We need a 13-inch propeller that turns clockwise, seen from above, on a load-carrying quadcopter. It must lift 20 N in steady hover and 40 N for short pulls, on a motor that gives 0.75 N m continuously, 1.27 at its peak, and 13,300 rpm unloaded. It slides over a 5.96 mm shaft onto a flat, grooved face 18 mm across; a 12 mm washer and an M6 nut clamp it, and the thread begins 6 mm above that face. The next rotor's axis is 356 mm away, and a battery's corner stands 180 mm from the shaft. It flies outdoors from -20 to 40 °C, and 1,000 are used a year.

Twisted blades repeat best from a mould, and 1,000 a year, with spares on top, can carry one. PA6 with 30% glass is stiff, yet tough enough for knocks.

The radius is 164.9 mm. That leaves 26 mm to an equal neighbour's tips and 15 mm to the battery. Three blades spread the lift over more area than two and keep the speed down.

Each blade is widest, 30 mm in plan, at a radius of 57, where it stands at 26°. Toward the tip the angle falls to 10.5°, for a pitch of about 190 mm. Thickness falls from 4 mm at the hub to 1 at the tip, since bending grows inward. Edges are 0.9 mm thick so that the mould fills.

The hub is 15 mm across and 7 high, which brings its top above the start of the thread, so the nut always clamps. Its 6 mm bore has a 0.5 mm lead-in. At 40 N I estimate 49 MPa in the blades, still to be tested.

CAD program (FreeCAD, mm):

```python
"""Propeller CW."""

import math
import FreeCAD as App
import Part
from FreeCAD import Vector


def cos(a):
    return math.cos(math.radians(a))


def sin(a):
    return math.sin(math.radians(a))


BEARING_BORE = 6
BLADES, HUB_D, HUB_H, HUB_LEAD_IN, BLADE_EDGE, CAMBER = 3, 15, 7, 0.5, 0.9, 0.04
BLADE_ROWS = [(3.6, 5.2, 5.2, 4.2, 8, 4), (9, 5.6, 5.8, 4.8, 13, 4), (17, 6.5, 7.8, 5.8, 19, 3.9), (28, 8.5, 13.5, 7.2, 25, 3.7), (42, 10, 18.5, 8.4, 27, 3.5), (57, 10.5, 19.5, 8.6, 26, 3.2),
              (80, 9.8, 17, 7.6, 20.5, 2.8), (110, 8.2, 13.5, 6.4, 15.5, 2.3), (138, 6.5, 10, 5.6, 12.5, 1.8), (156, 4.8, 7.8, 5.1, 11, 1.4), (162, 3.2, 6.6, 4.8, 10.5, 1.2), (164.9, 0.4, 4.6, 4.3, 10.5, 1)]


def blade_point(row, s, side, hand):
    """A point of a section: s from the leading edge (0) to the trailing edge (1); side 1 on top, -1 below, 0 on the mean line."""
    r, ahead, behind, lead_z, angle, thick = row
    width = ahead + behind
    swell = math.sqrt(s + 0.04) * (1 - s) * s / (s + 0.04) / 0.365
    mean = lead_z - s * width * sin(angle) / cos(angle) + CAMBER * width * 4 * s * (1 - s)
    return Vector(r, hand * (ahead - s * width), mean + side * (BLADE_EDGE + (thick - BLADE_EDGE) * swell) / 2)


CHORD_STEPS = [0.0, 0.06, 0.16, 0.3, 0.5, 0.75, 1.0]


def make_spline(points):
    curve = Part.BSplineCurve()
    curve.interpolate(Points=points, Parameters=CHORD_STEPS)
    return curve.toShape()


def make_propeller(hand):
    """hand = 1 turns anticlockwise as seen from above; -1 is its mirror image."""
    sections = []
    for row in BLADE_ROWS:
        top, under = ([blade_point(row, s, side, hand) for s in CHORD_STEPS] for side in (1, -1))
        sections.append(Part.Wire([make_spline(top), Part.makeLine(top[-1], under[-1]), make_spline(under), Part.makeLine(under[0], top[0])]))
    blade = Part.makeLoft(sections, True, False, False, 8)
    blades = [blade.rotated(Vector(0, 0, 0), Vector(0, 0, 1), i * 360 / BLADES) for i in range(BLADES)]
    propeller = Part.makeCylinder(HUB_D / 2, HUB_H).multiFuse(blades).removeSplitter()
    propeller = propeller.cut(Part.makeCylinder(BEARING_BORE / 2, HUB_H))
    return propeller.cut(Part.makeCone(BEARING_BORE / 2 + HUB_LEAD_IN, BEARING_BORE / 2, HUB_LEAD_IN))


result = make_propeller(-1)
Part.show(result)
```
